Two of these plates, one above the other, form the base of a hand trolley that lifts gas cylinders; 800 are needed a year. Take the mast's axis as datum, with x to the rear. The mast's foot, 76.2 mm along x and 69 mm across, drops through both plates, and a bolt between them presses it rearward with up to 10 kN, at worst all on one plate. Four legs lie between the plates on upright 19.05 mm pins at (−49, ±90), (−165, ±141.7), (103, ±38) and (148.5, ±140.3). A 200 mm cylinder hangs in front with its back at x = −194 and may swing a little. The plate may fill a 400 mm square, and it works on damp concrete floors.

The plate has to place eight pins and a mast accurately and take a hard push on one edge. Laser cutting 10 mm S355 does all of that in one operation, and powder coat covers it against damp.

The mast's opening is 79.2 × 69.8 mm. Its rear edge lies on the mast's rear face, so the bolt seats the mast there; the 3 mm of play is all in front, and 0.4 mm is left on each side. The 10 kN on 69 × 10 mm of edge is 14.5 MPa.

The pin holes are 20 mm, which leaves play for the coat. A 356 mm square, centred 12 mm ahead of the mast, takes them all, with 7.4 mm of steel left behind the rear pair.

A straight front edge would stand at x = −190, only 4 mm from a 200 mm cylinder. A round recess of 110 mm radius moves it back to −135 there.

The part in FreeCAD (millimetres):

```python
"""Base plate."""

import FreeCAD as App
import Part
from FreeCAD import Vector

PLATE = 10
HOLE_3_4 = 20
FRONT_PIN, FRONT_ANGLE, FRONT_PITCH = (-49, 90), 156, 127
REAR_PIN, REAR_ANGLE, REAR_PITCH = (103, 38), 66, 112
BASE_SIZE = 356
BASE_X = -12
BASE_R = 25
RECESS_X, RECESS_R = -245, 110
SOCKET_PLAY, SOCKET_SIDE_PLAY = 3, 0.8  # the locking bolt takes up the first
MAST_D = 76.2
FOOT_FLANGE = 34.5
SIDES = (-1, 1)
Z_AXIS = Vector(0, 0, 1)


def leg_frames(pin, angle):
    """Both legs of a pair: the origin is the inner pin, x runs to the caster."""
    return [App.Placement(Vector(pin[0], s * pin[1], 0), App.Rotation(Z_AXIS, s * angle)) for s in SIDES]


FRONT_LEGS, REAR_LEGS = leg_frames(FRONT_PIN, FRONT_ANGLE), leg_frames(REAR_PIN, REAR_ANGLE)
LEGS = [(f, FRONT_PITCH) for f in FRONT_LEGS] + [(f, REAR_PITCH) for f in REAR_LEGS]
LEG_PINS = [frame.multVec(Vector(x, 0, 0)) for frame, pitch in LEGS for x in (0, pitch)]

plate = Part.makeBox(BASE_SIZE, BASE_SIZE, PLATE, Vector(BASE_X - BASE_SIZE / 2, -BASE_SIZE / 2, 0))
plate = plate.makeFillet(BASE_R, [e for e in plate.Edges if e.BoundBox.ZLength > PLATE / 2])

recess = Part.makeCylinder(RECESS_R, PLATE, Vector(RECESS_X, 0, 0))
recess.rotate(Vector(RECESS_X, 0, 0), Z_AXIS, 180)  # keeps the seam outside the plate

socket_x, socket_y = MAST_D + SOCKET_PLAY, 2 * FOOT_FLANGE + SOCKET_SIDE_PLAY
socket = Part.makeBox(
    socket_x,
    socket_y,
    PLATE,
    Vector(-SOCKET_PLAY / 2 - socket_x / 2, -socket_y / 2, 0),  # the locking bolt presses the mast on the rear edge
)
pin_holes = [Part.makeCylinder(HOLE_3_4 / 2, PLATE, p) for p in LEG_PINS]

result = plate.cut([recess, socket] + pin_holes)
Part.show(result)
```
